- Body of a robot's steering knuckle. It turns 28 degrees each way on a fixed 20 mm kingpin.
- Datum: the kingpin's axis, at the height of the wheel's axis.
- Fork legs 35 mm below and 42 mm above. A 2.75 mm washer with 0.25 mm of play goes underneath, a 10 mm thrust bearing on top. The fork's web is 36 mm inboard.
- Two plain bushes, 20 x 23 x 20 mm long, which need grease.
- The stub axle, 48 mm across, is fixed rigidly with its end face 18 mm outboard.
- The steering arm is fixed 25 mm ahead; its underside is 6 mm above the datum.
- Braking tips the knuckle with 260 N m.
- Spray. 400 a year.

Washer, play and bearing leave 64 mm of height, and I use all of it, because the tipping moment is shared by the bushes. One at each end puts their middles 44 mm apart: 260 N m / 44 mm is 5.9 kN, or 15 MPa on a 20 x 20 mm bush.

The section is 36 x 50 mm. That puts the side faces 18 mm from the pin, where the stub axle ends, and the 50 mm face backs its whole 48 mm. The 23 mm bore leaves 6.5 mm of wall.

It is sawn from 50 x 40 mm S355 flat bar with stock on both ends. Flat bar isn't stocked 36 mm thick, so 2 mm are milled off each side face before welding. Welding on the axle and arm would pull a finished bore out of true, so facing and reaming come afterwards.

Grease enters by an M6 hole in the front, 6 mm below the middle. That is in the 24 mm gap between the bushes, and clear of the arm.

The model, in FreeCAD:

```python
"""Knuckle block."""

import FreeCAD as App
import Part
from FreeCAD import Vector

GREASE_NIPPLE_D = 6  # thread, major diameter
LEAD_IN = 0.5
KNUCKLE = (36, 50, 64)
BUSH = (20, 23, 20)
NIPPLE_Z = -6
Y, Z = Vector(0, 1, 0), Vector(0, 0, 1)
SIDES = (-1, 1)

NIPPLE = Vector(0, -KNUCKLE[1] / 2, NIPPLE_Z)

part = Part.makeBox(*KNUCKLE, Vector(-KNUCKLE[0] / 2, -KNUCKLE[1] / 2, -KNUCKLE[2] / 2))

# Hole for a fit, with a lead-in at each mouth
part = part.cut(Part.makeCylinder(BUSH[1] / 2, KNUCKLE[2], Z * (-KNUCKLE[2] / 2), Z))
for end in SIDES:
    part = part.cut(Part.makeCone(BUSH[1] / 2 + LEAD_IN, BUSH[1] / 2, LEAD_IN, Z * (end * KNUCKLE[2] / 2), Z * -end))

part = part.cut(Part.makeCylinder(GREASE_NIPPLE_D / 2, KNUCKLE[1] / 2, NIPPLE, Y))  # M6

result = part
Part.show(result)
```
